A fan tray plugs in blind, and two pins on its contact board must find the host's sockets and connect earth before anything else touches. Design the pin.

Datum is the board's top face. The board is 1.6 mm thick with a 3.1 mm plated hole and a ground land on its underside. The socket takes a 4.5 mm pin, is 10 mm deep, and grips at the level where the power contacts first touch the board. Earth must be made at least 4 mm of travel earlier. The tray can arrive up to 0.9 mm off centre. With the supply on its side, one pin may carry the tray's whole weight, 7 N, across its tip. The joint to the board must conduct and stay tight through repeated swaps. Quantity: 40,000 a year.

Earth counts as made once the full 4.5 mm diameter is in the grip, so the straight part is 5.7 mm long against the 4 mm asked. A 3.5 mm cone follows, down to a blunt 0.8 mm tip. It finds the socket from up to 1.8 mm off centre. In all the pin stands 9.2 mm high, inside the socket's 10.

A shoulder seats on the board. Below it a 3 mm tail passes through the hole and is hollow from 0.6 mm down, with a 2.2 mm bore. The thin end rolls over into a 4.4 mm head on the ground land and is soldered there: the head holds, the solder conducts.

With 7 N at the tip, the hollow section sees 7 x 9.8 / 1.88 mm³ = 36 MPa, which is low for steel. C10C is soft enough to head cold and roll over. Nickel plating protects the contact surface.

CAD program (CadQuery, mm):

```python
"""Guide pin. Origin: the shoulder on the board's top face."""

import cadquery as cq

BOARD_T = 1.6
PIN_D = 4.5
PIN_H = 9.2
PIN_CONE = 3.5
PIN_TIP_D = 0.8
PIN_TAIL_D = 3
PIN_HEAD_D = 4.4
PIN_HEAD_H = 0.3
PIN_BORE_D = 2.2
PIN_SOLID = 0.6

pin = (
    cq.Workplane("XZ")
    .polyline([
        (0, 0),
        (PIN_D / 2, 0),
        (PIN_D / 2, PIN_H - PIN_CONE),
        (PIN_TIP_D / 2, PIN_H),
        (0, PIN_H),
    ])
    .close()
    .revolve(360, (0, 0), (0, 1))
    .faces(">Z")
    .edges()
    .fillet(0.4)
)
tail = cq.Workplane("XY").circle(PIN_TAIL_D / 2).extrude(-BOARD_T)
# the hollow tail is rolled over on a ground land and soldered
head = cq.Workplane("XY", origin=(0, 0, -BOARD_T)).circle(PIN_HEAD_D / 2).extrude(-PIN_HEAD_H)
bore = cq.Workplane("XY", origin=(0, 0, -PIN_SOLID)).circle(PIN_BORE_D / 2).extrude(-BOARD_T)

result = pin.union(tail).union(head).cut(bore)
```
